A swinging gate closes the front of a bag mould. It needs a level bar at its top and another at its bottom, both alike, to carry the panel between hinge and lock.

Take the gate's turning axis as zero, x to the right, y toward the bag. A 40 mm hinge bar, welded in, is centred at (-20, 0). A 20 mm lock bolt sits at (-1104, -49). The panel's bag face is at y 52, from x -982 to -122; it is 63 deep. Keep clear of a 40 mm round bar at (-1084, -20), and of door stiffeners that come up to y -53 between x -617 and -487. Level plates pass 20 mm above the panel's top and 20 mm below its foot; each bar must fit between.

Each bar takes 15.5 kN from the panel, spread evenly, pushing toward -y. No paint near the bags. 40 a year.

Turning axis and bolt are 1104 mm apart and each takes 7.7 kN. At mid-length the moment is 7.7 x (552 - 215) = 2.6 kN m. A bar 80 deep and 18 thick has 19,200 mm³, so it bears 135 MPa; 304 yields at 210. The thickness leaves 2 mm to the level plates. Its edges run from y 52, flush with the bag face, to -28, which leaves 25 mm to the door stiffeners.

The lock end can't go straight on, because the round bar is in the way. I crank it forward into a neck 40 deep that passes in front with 2 mm of play. It is weakest on the slant from the neck's inner corner across the crank, 38.7 mm deep and 86 mm from the bolt. There it bears 7.7 x 86 / 4,500 mm³ = 147 MPa in bending and 6 in thrust, more than the middle but still under 210.

This outline suits laser-cut plate. An eye of 64 mm surrounds the hinge bar. One of 44, trimmed where the round bar passes, holds the bolt in a drilled hole.

The model, in build123d:

```python
"""Gate bar."""

import functools
from build123d import *

DEPTH = 1500
RIB_H = 80
REAR_Y = DEPTH - RIB_H
MIDDLE_Y = REAR_Y / 2
WELD_PLAY = 0.3  # in a cut eye that is welded to what it sits on
CELL_Y = 476
SCALE_POST = (40, 80, 5)
SCALE_END = CELL_Y + SCALE_POST[1] / 2
MOULD_SHEET = (860, 1200, 3)
END_BAR = (80, 18)
CAM_X = 552
GATE_Y = 145
LATCH_Y = 125
CAM_D = 40
THROW = 20
CAM_PLAY = 2
GATE_BOLT_D = 20
GATE_NECK = 40
CLAW_REACH = 29
MOULD_END = SCALE_END - MOULD_SHEET[2]
STAINLESS = "stainless steel 304"
PIECES = {}


def listed(function, entry):
    """Enters a piece in PIECES under its function's name, and builds it once."""
    name = function.__name__.removeprefix("make_").replace("_", " ").capitalize()
    PIECES[name] = entry

    @functools.cache
    @functools.wraps(function)
    def build():
        part = function()
        part.label = name
        return part
    return build


def made(material, finish, **more):
    return lambda function: listed(function, {"folder": function.__name__.removeprefix("make_"), "material": material, "finish": finish, **more})


GATE_BOLT_AT = (-2 * CAM_X, LATCH_Y - CLAW_REACH - GATE_Y)


@made(STAINLESS, "stainless steel")
def make_gate_bar():
    """About the gate's turning axis, at mid-thickness; its free end is cranked to pass in front of the round bar."""
    (x, y), face = GATE_BOLT_AT, MIDDLE_Y - MOULD_END - GATE_Y
    back, neck = face - END_BAR[0], LATCH_Y - GATE_Y - CAM_D / 2 - CAM_PLAY
    with BuildPart() as piece:
        with BuildSketch():
            Polygon((-THROW, back), (-THROW, 30), (-90, face), (x + 120, face), (x + 75, neck), (x, neck), (x - 18, y - 12),
                    (x, neck - GATE_NECK), (x + 85, neck - GATE_NECK), (x + 165, back), align=None)
            for at, eye, hole in (((-THROW, 0), 32, CAM_D + WELD_PLAY), (GATE_BOLT_AT, 22, GATE_BOLT_D)):
                with Locations(at):
                    Circle(eye)
                    Circle(hole / 2, mode=Mode.SUBTRACT)
            with Locations((x + THROW, y + CLAW_REACH)):
                Circle(CAM_D / 2 + CAM_PLAY, mode=Mode.SUBTRACT)
        extrude(amount=END_BAR[1] / 2, both=True)
    return piece.part


result = make_gate_bar()
```
